A stone-cutting machine stands on eight hollow legs, and each leg needs a foot that takes its levelling screws.
- The leg's end is a closed outline 200 mm (x) by 158 mm (y). Its middle is the datum. The leg is welded on and shut at the top, and the whole frame later goes through a stress-relief furnace.
- Two M16 levelling screws stand at x = 0, y = ±97 mm, each with a locknut 24 mm across flats on top of the foot.
- Machine and slab weigh at most 3,150 kg. On an uneven floor four feet may carry it all: 7.7 kN a foot, 3.9 kN a screw.
- Wet floor with stone slurry.
- 480 a year.

The screws stand 18 mm outside the leg, so the foot is a small cantilever. I make it of S235 plate 16 mm thick, which gives the M16 thread a full diameter of length. The bending is 3.9 kN x 18 mm = 70 N m. Even if only a 50 mm strip carries it, that is 33 MPa.

The plate is 244 x 230 mm. This leaves 22 mm beside the leg for the weld and 18 mm from each screw to the edge. The locknut's corners clear the leg by 4 mm, so the fillet has to stay small there.

A 30 mm hole in the middle vents the leg, which would otherwise be a sealed box in the furnace. The outline and holes are laser-cut. The threads are cut after welding, so heat and spatter can't spoil them. The foot is painted with the frame.

The model, in build123d:

```python
"""Foot plate. Its underside is on z = 0; the middle of the leg's end is at z = 16."""

from build123d import *

UP = (0, 0, 1)
SIDES = (-1, 1)
FOOT_T = 16
FOOT_W = 244
FOOT_D = 230
LEVEL_Y = 97


def facing(way, points):
    """A place at each point, with its z axis along way."""
    return [Plane(p, z_dir=way).location for p in points]


def block(x0, x1, y0, y1, z0, z1, mode=Mode.ADD):
    with Locations(((x0 + x1) / 2, (y0 + y1) / 2, (z0 + z1) / 2)):
        Box(abs(x1 - x0), abs(y1 - y0), abs(z1 - z0), mode=mode)


def sink(profile, way, points):
    """Holes of a turned profile (radius, depth), entered from way."""
    outline = [(0, 0, 0), *((r, 0, -depth) for r, depth in profile)]
    outline += [(0, 0, outline[-1][2])] * (outline[-1][0] > 0)
    with Locations(*facing(way, points)):
        add(Solid.revolve(Face(Wire.make_polygon(outline)), 360, Axis.Z), mode=Mode.SUBTRACT)


def drill(d, depth, way, points):
    sink([(d / 2, 0), (d / 2, depth)], way, points)


with BuildPart() as plate:
    block(-FOOT_W / 2, FOOT_W / 2, -FOOT_D / 2, FOOT_D / 2, 0, FOOT_T)
    drill(16, FOOT_T, UP, [(0, s * LEVEL_Y, FOOT_T) for s in SIDES])
    drill(30, FOOT_T, UP, [(0, 0, FOOT_T)])  # vents the leg

result = plate.part
```
